Design the right side wall of a tracked carriage's hull. It carries one track's running gear and supports the deck. Positions are (along, above floor) in mm, rearward positive from the middle road wheel; the wall's outer face lies 105 from the centre plane.

- Road axles, M8: (−89.5, 49.5), (0, 49.5), (89.5, 49.5).
- Guard posts, M8: (±55, 70).
- Idler axle, clamped by M8: (−177, 87.5), adjustable 6 forward and 16 back.
- Sprocket bearing housing: 48 spigot at (203, 102), four M6 at 45° on a 64 circle, shared with the gear motor inside.
- Deck underside: 220 high, reaching 134 from centre, with M6 screws 124 from centre at −223, −63, 97 and 257.
- Battery door: closes on the front edge at −241. The front wall's outer face is at −239, the rear wall's at 275. The hull's own floor has its underside 38 high.

The idler pulls rearward with 1,800 N, 51 outside the wall. Floor and end walls must join it watertight. Wet soil; keep 30 clear of the floor. We need 20 a year.

The idler governs: 1,800 N at 51 mm bends the wall with 92 N m. If a strip 80 mm high carries it, less the 9 mm slot, 6 mm plate sees 91,800 / 426 = 215 MPa. That suits S355; 3 mm would see four times as much.

I laser cut the blank and make one bend, with a 10 mm inside radius. The top flange turns outward to 134 mm, so the deck gets a seat and the space between the walls stays free. Its four M6 threads are cut in the 6 mm plate, six turns each, so no nuts are needed under the deck.

The idler gets a slot 9 mm wide with 22 mm of travel. The sprocket hole is 48.4 mm, an easy fit on the spigot. The plate runs from −241 to 281, leaving 6 mm beyond the rear wall for a fillet weld. Its lower edge is 35 mm above the floor. Powder coating follows welding.

The model, in CadQuery:

```python
"""Right track plate."""

import math
import cadquery as cq

CLEAR = {2: 2.4, 2.5: 2.9, 3: 3.4, 4: 4.5, 5: 5.5, 6: 6.6, 8: 9, 10: 11}
HULL_Y = 105
SIDE_T = 6
HULL_X = (-241, 281)
HULL_TOP = 220
HULL_FLANGE = 134
HULL_IN = HULL_Y - SIDE_T
SIDE_BEND = 10
HULL_FOOT = 35
CARCASS = 8
LUG_H = 9.5
LUGS = 24
TRACK_PITCH = 26.5
CORD = 4
SPROCKET_TEETH = 21
IDLER_R = 70
ROAD_R = 32
SPROCKET_R = SPROCKET_TEETH * TRACK_PITCH / math.tau - CORD
TREAD = CARCASS + LUG_H
TRACK_RUN = (2 * LUGS * TRACK_PITCH - math.pi * (SPROCKET_R + IDLER_R + 2 * CORD)) / 2
TRACK_RUN -= (SPROCKET_R - IDLER_R) ** 2 / TRACK_RUN  # the upper run slopes
SPROCKET = (203, TREAD + SPROCKET_R)
IDLER = (SPROCKET[0] - TRACK_RUN, TREAD + IDLER_R)
TAKE_UP, SLACKEN = 6, 16  # the idler's travel forward and back; 32 mm of slack lets the guide horns inside the track pass over the idler's rim
ROAD_WHEELS = [(x, TREAD + ROAD_R) for x in (-89.5, 0, 89.5)]
GEARBOX_PCD = 64
GUARD_BOLTS = [(-55, 70), (55, 70)]
BAY_X = 17
DECK_SCREWS = [(BAY_X + x, 124) for x in (-240, -80, 80, 240)]


def hull_side(spot=(0, 0)):
    """A workplane on the hull's side, z inward."""
    return cq.Workplane("XZ", origin=(spot[0], HULL_Y, spot[1]))


def track_plate():
    bend_y, bend_z = HULL_Y + SIDE_BEND, HULL_TOP - SIDE_T - SIDE_BEND
    plate = (
        cq.Workplane("YZ", origin=(HULL_X[0], 0, 0))
        .moveTo(HULL_IN, HULL_FOOT)
        .lineTo(HULL_Y, HULL_FOOT)
        .lineTo(HULL_Y, bend_z)
        .tangentArcPoint((bend_y, HULL_TOP - SIDE_T), relative=False)
        .lineTo(HULL_FLANGE, HULL_TOP - SIDE_T)
        .lineTo(HULL_FLANGE, HULL_TOP)
        .lineTo(bend_y, HULL_TOP)
        .tangentArcPoint((HULL_IN, bend_z), relative=False)
        .close()
        .extrude(HULL_X[1] - HULL_X[0])
    )
    bolts = hull_side().pushPoints(ROAD_WHEELS + GUARD_BOLTS).circle(CLEAR[8] / 2).extrude(SIDE_T)
    boss = hull_side(SPROCKET).circle(48.4 / 2).extrude(SIDE_T)
    gearbox = hull_side(SPROCKET).polarArray(GEARBOX_PCD / 2, 45, 360, 4).circle(CLEAR[6] / 2).extrude(SIDE_T)
    idler = (
        hull_side(IDLER)
        .center((SLACKEN - TAKE_UP) / 2, 0)
        .slot2D(SLACKEN + TAKE_UP + CLEAR[8], CLEAR[8])
        .extrude(SIDE_T)
    )
    deck = cq.Workplane("XY", origin=(0, 0, HULL_TOP)).pushPoints(DECK_SCREWS).circle(6 / 2).extrude(-SIDE_T)
    return plate.cut(bolts).cut(boss).cut(gearbox).cut(idler).cut(deck)


result = track_plate()
```
